Moulding the cleaner's base leaves a window in its sloping chin, under the latch ledge. Please close it, or the pump draws unfiltered water there.

Datum: the pool floor under the machine's middle, nose toward −x. The window runs straight up to z 62, where it spans x −191.4 to −187 and y ±18. Downward it widens, by 3° at front and back and 0.6° at the sides. The chin's outer face passes through x −180 at z 24, −190 at z 32 and −197.5 at z 44, and is nearly straight across. The wall is 2.5 mm thick; its inner face meets the window's back edge at about z 31.4. The space above is free to z 50.

Suction pulls inward. When the machine is lifted out full, 250 mm of water pushes outward with about 0.7 N. Chlorinated water, 20,000 a year, fitted by hand from below.

The plug must seal a tapered hole and resist a small push from both sides, without a screw. A soft TPE moulding does all of that in one piece.

Its body copies the window's own taper but is 0.15 mm larger on every side, so it seals by squeeze. It reaches 6 mm up from the chin's face, just past the wall.

Against suction it has a flange of 10 × 40 mm in plan that follows the slope. It is 1.8 mm thick measured upright, and covers the window's edge all round.

Against the water's weight a barb, 28 mm long, stands out 0.8 mm over the back edge at z 31.4, just where the wall ends. Above its catching face it tapers back into the body, so a thumb can push it through. The parting follows the chin through the flange, which leaves the sealing faces clean.

The part in build123d (millimetres):

```python
"""Chin plug. Shuts the window under the catch, so that the pump draws no water there."""

import math
from build123d import *

SIDES = (-1, 1)
DRAFT = 1
SHUT_OFF = math.tan(math.radians(3))  # the lean of windows through which one half of a mould reaches past the other
NOSE_X, NOSE_SWEEP, CHIN_SWEEP, HALF_WIDTH, CORNER_R = 203, 8.5, 0.006, 137, 12
FLOOR_Z = 24
SEAM_Z = 72
ARCH_Z = 157
CHIN = [(FLOOR_Z, 180), (32, 190), (44, 197.5), (58, 201.5), (SEAM_Z, NOSE_X)]  # z, x of nose and tail
CATCH_X, CATCH_Z, CATCH_Y = (-191.4, -187), (62, 71), 18
CHIN_BARB, CHIN_BARB_Z, CHIN_BARB_LENGTH = 0.8, 31.4, 28


def above(z):
    return Plane.XY.offset(z)


def outline(plane, *corners):
    face = Face(Wire.make_polygon([plane.from_local_coords(corner) for corner in corners]))
    return face if face.normal_at().dot(plane.z_dir) > 0 else Face(Wire.make_polygon([plane.from_local_coords(corner) for corner in corners[::-1]]))


def base_plan(z, nose, inset=0.0):
    half = HALF_WIDTH - inset - (ARCH_Z - z) * math.tan(math.radians(DRAFT))
    corner = nose - NOSE_SWEEP - CHIN_SWEEP * max(SEAM_Z - z, 0) ** 2
    with BuildSketch(above(z)) as sketch:
        with BuildLine():
            for end in SIDES:
                ThreePointArc((end * corner, -end * half), (end * nose, 0), (end * corner, end * half))
                Line((end * corner, end * half), (-end * corner, end * half))
        make_face()
        fillet(sketch.vertices(), CORNER_R - inset)
    return sketch.sketch


def catch_window(grow=0.0):
    """The way of the steel that forms the underside of the catch. Its front and back lean, where it shuts on the core."""
    with BuildPart() as window:
        for drop in (0, CATCH_Z[0]):
            with BuildSketch(above(CATCH_Z[0] - drop)):
                with Locations((sum(CATCH_X) / 2, 0)):
                    Rectangle(CATCH_X[1] - CATCH_X[0] + 2 * (grow + drop * SHUT_OFF), 2 * (CATCH_Y + grow + drop * math.tan(math.radians(0.6))))
        loft()
    return window.part


def chin(rise=0.0):
    """The solid within the base's lower part, moved up."""
    with BuildPart() as body:
        loft([base_plan(z, nose) for z, nose in CHIN])
    return body.part.moved(Location((0, 0, rise)))


with BuildPart() as stopper:
    add(catch_window(0.15))
    add(chin(-0.5), mode=Mode.INTERSECT)
    add(chin(6), mode=Mode.SUBTRACT)
with BuildPart() as plug:
    with BuildSketch(above(FLOOR_Z)):
        with Locations((sum(CATCH_X) / 2, 0)):
            RectangleRounded(CATCH_X[1] - CATCH_X[0] + 5.6, 2 * CATCH_Y + 4, 1.5)
    extrude(amount=20)
    add(chin(-1.8), mode=Mode.INTERSECT)
    add(chin(), mode=Mode.SUBTRACT)
    add(stopper.part)
    back, z = CATCH_X[1] + (CATCH_Z[0] - CHIN_BARB_Z) * SHUT_OFF, CHIN_BARB_Z  # a barb catches over the window's back edge
    extrude(outline(Plane.XZ, (back - 1, z), (back + CHIN_BARB, z), (back + CHIN_BARB, z + 0.3), (back - 0.2, z + 2.2), (back - 1, z + 2.2)), CHIN_BARB_LENGTH / 2, both=True)

result = plug.part
```
